A mains cord, 7 mm thick, must be held so that a 100 N yank does not reach its wires. Please design the piece that presses on it.

The cord runs along x. On each side stands a plastic post with a flat top and a pilot for a 2.9 mm tapping screw, at y ±7.5; call the post tops z 0. The floor under the cord is at z −5.7. Two ribs cross it at x ±2, each 1.2 mm wide and 0.6 mm high. The posts leave 8.6 mm between them. This sits inside a hand tool, next to live terminals, and is taken off when the cord is replaced. We use 20,000 a year.

The posts set the squeeze: a flat bar across their tops leaves 5.7 mm for a 7 mm cord, so it is pressed by 1.3 mm however hard the screws are turned.

Friction alone is a poor bet against 100 N. I add a rib under the bar, 1.2 mm wide and 0.6 mm deep, which comes down midway between the floor's two ribs. The jacket is pushed into a slight wave there. The rib is 7.6 mm long and so passes between the posts.

The bar is 3 mm thick, 7 mm wide and 22 mm long with round ends, and has two 3.2 mm holes for the screws. I mould it in flame-retardant PA6-GF30, which is stiff and suits the live terminals nearby. The pull is to be proved by test.

CAD program (OpenSCAD, mm):

```openscad
/* Cord clamp. */

$fn = 96;

GRIP_Y = 7.5;
GRIP_T = 3;

eps = 0.01;

// a bar that two screws draw down on the cord
module bar() {
    hull()
        for (y = [-GRIP_Y, GRIP_Y])
            translate([0, y, 0])
                cylinder(h = GRIP_T, r1 = 3.5, r2 = 3.5 - GRIP_T * tan(1));
}

difference() {
    union() {
        bar();
        translate([-1.2 / 2, -7.6 / 2, -0.6])
            cube([1.2, 7.6, 0.6 + eps]);  // a rib between the floor's two
    }
    for (y = [-GRIP_Y, GRIP_Y])
        translate([0, y, -eps])
            cylinder(h = GRIP_T + 2 * eps, d = 3.2);
}
```
